Left of two jaw carriers in a mask-gripping tool, turning equally and oppositely. Sizes in mm from its shaft: inward is towards the other shaft, heights are from the arm's underside.

- Shaft: 6 mm dowel, from a floor 12.5 below up to 0.5 below.
- Other shaft 42 inward; ratio 1:1, turn up to 6.5°.
- Arm: 5 mm square bar lying crosswise over the shaft, its end 15 inward, held by 2 mm pins 4 and 12 inward.
- Spring: 10 across, axis 14.3 behind and 0.2 below, end 9.5 inward. It pushes outward, 89 N constantly and 134 N at full turn.
- Slider: flat face 0.5 behind the shaft, 7.5 to 12.5 below, 10 to 32 inward. It pushes forward with 125 N; 1.5 of travel must give about 5.6°.
- Room: 5.3 above; 7.5 below, but 12.5 within 6.5 of the shaft and, up to 17.5 behind it, from 9.9 inward; 6.5 outward; 8.5 ahead; 23 behind, but there only from 5.5 inward.
- No grease; drains charge. 200 a year.

The spring never lets go, and acetal would creep under a constant 89 N. The carrier is therefore milled from dissipative PEEK, teeth and bore together so that they stay true to each other.

Half of 42 mm gives a pitch radius of 21 mm: module 2, as if of 21 teeth. A pitch is 17°, more than the 6.5° turn, so two teeth are enough here. Root fillets of 0.8 mm admit a small end mill, and backlash is 0.15 mm.

A round lug 15 mm inward meets the slider; 1.5 mm over 15 mm is 5.7°. The tail behind the shaft holds the spring in a seat 5 mm deep, with 3.5 mm of plastic behind it. The seat is open at the top, so the spring can go in after both carriers.

The arm lies in an open slot 5 mm deep, and the pin holes run right through for a drift. The hub reaches down to the floor, with a 6.03 mm bore and a lead-in.

The model, in build123d:

```python
"""Left carrier, about its shaft: x runs back, y inward, and the arm's underside is at z = -11."""

from math import acos, cos, pi, radians, sin, tan
from build123d import *

DOWEL = 6
PIN = 2
FREE = 0.03
BAR = 5
ARM_Z = -8.5
ARM_ROOT, ARM_PINS = 6, (9, 17)
MODULE, TEETH, PRESSURE, BACKLASH, ROOT_FILLET = 2, 21, 20, 0.15, 0.8
SHAFT_Y = MODULE * TEETH / 2
ROOT_R, TIP_R = SHAFT_Y - 1.25 * MODULE, SHAFT_Y + MODULE
HUB_R, BORE_LEAD = 6, 7
CARRIER_TOP, SLOT_Z, CARRIER_Z = ARM_Z + BAR / 2, ARM_Z - BAR / 2, -18
TAIL_END, TAIL_IN, TAIL_OUT = 22, -14.5, -6
LUG_X, LUG_Y, LUG_R, LUG_H = -2.5, -15, 3, 5
SPRING_X = 14.3
SPRING_FLOOR = -16.5
SPRING_SEAT = 12.4
SPRING_SEAT_DEEP = 5
SPRING_SEAT_R = 1.5
CHANNEL_Z = -23.5


def outline(points):
    """A face through corners (x, y, radius); an (x, y) between two corners is the crown of an arc."""
    with BuildSketch() as sketch:
        with BuildLine():
            for a, b, c in zip(points, points[1:] + points[:1], points[2:] + points[:2]):
                if len(b) == 2:
                    ThreePointArc(a[:2], b, c[:2])
                elif len(a) == 3:
                    Line(a[:2], b[:2])
        make_face()
        for x, y, radius in (p for p in points if len(p) == 3 and p[2]):
            fillet(sketch.vertices().sort_by_distance((x, y, 0))[0], radius)
    return sketch.sketch


def tooth(middle):
    """The corners of an involute tooth that stands so many pitches behind the line of the shafts."""
    base = SHAFT_Y * cos(radians(PRESSURE))

    def flank(radius, way):
        roll, pitch_roll = acos(min(base / radius, 1)), radians(PRESSURE)
        half = (pi * MODULE - BACKLASH) / 4 / SHAFT_Y + tan(pitch_roll) - pitch_roll - tan(roll) + roll
        angle = 2 * pi * middle / TEETH + way * half
        return radius * sin(angle), -radius * cos(angle)

    return [(*flank(ROOT_R, -1), ROOT_FILLET), (*flank(base, -1), 0), flank(SHAFT_Y, -1), (*flank(TIP_R, -1), 0),
            (*flank(TIP_R, 1), 0), flank(SHAFT_Y, 1), (*flank(base, 1), 0), (*flank(ROOT_R, 1), ROOT_FILLET)]


def carrier_plan(side):
    """Hub, sector and tail. Two teeth of the left carrier (side -1) lie between three of the right one."""
    teeth = [p for middle in ((-0.75, 0.25, 1.25) if side > 0 else (-0.25, 0.75)) for p in tooth(middle)]
    front = [] if side > 0 else [(-HUB_R, 1 - ROOT_R, 1), teeth[0]]
    points = [(HUB_R, 0, 0), (0, HUB_R), (-HUB_R, 0, 0), *front, *teeth[1:-1], (teeth[-2][0], TAIL_IN, 2.7),
              (TAIL_END, TAIL_IN, 1), (TAIL_END, TAIL_OUT, 2.5), (HUB_R, TAIL_OUT, 3)]
    return outline([(x, side * y, *radius) for x, y, *radius in points])


def spring_seat(side):
    with BuildSketch() as seat:
        with Locations((SPRING_X, side * (TAIL_IN + (SPRING_SEAT_DEEP - SPRING_SEAT_R) / 2))):
            RectangleRounded(SPRING_SEAT, SPRING_SEAT_DEEP + SPRING_SEAT_R, SPRING_SEAT_R)
    return seat.sketch


side = -1

with BuildPart() as carrier:
    with BuildSketch(Plane.XY.offset(CARRIER_Z)):
        add(carrier_plan(side))
    extrude(amount=CARRIER_TOP - CARRIER_Z)
    with BuildSketch(Plane.XY.offset(CARRIER_Z)):
        Circle(HUB_R)
    extrude(amount=CHANNEL_Z - CARRIER_Z)
    with BuildSketch(Plane.XY.offset(CARRIER_Z)):
        with Locations((LUG_X, side * LUG_Y)):
            Circle(LUG_R)
    extrude(amount=-LUG_H)
    with BuildSketch(Plane.XY.offset(SLOT_Z)):
        Rectangle(BAR, 2 * TIP_R)
        with Locations((0, -side * SHAFT_Y)):
            Rectangle(2 * TAIL_END, 2 * ARM_ROOT)
    extrude(amount=BAR, mode=Mode.SUBTRACT)
    with Locations(Pos(Z=CHANNEL_Z) * Rot(X=180)):
        CounterSinkHole((DOWEL + FREE) / 2, BORE_LEAD / 2, counter_sink_angle=90)
    with BuildSketch(Plane.XY.offset(SPRING_FLOOR)):
        add(spring_seat(side))
    extrude(amount=CARRIER_TOP - SPRING_FLOOR, mode=Mode.SUBTRACT)
    with Locations(*[Pos(-HUB_R, side * (y - SHAFT_Y), ARM_Z) * Rot(Y=-90) for y in ARM_PINS]):
        Hole(PIN / 2)  # right through, for a drift

result = carrier.part
```
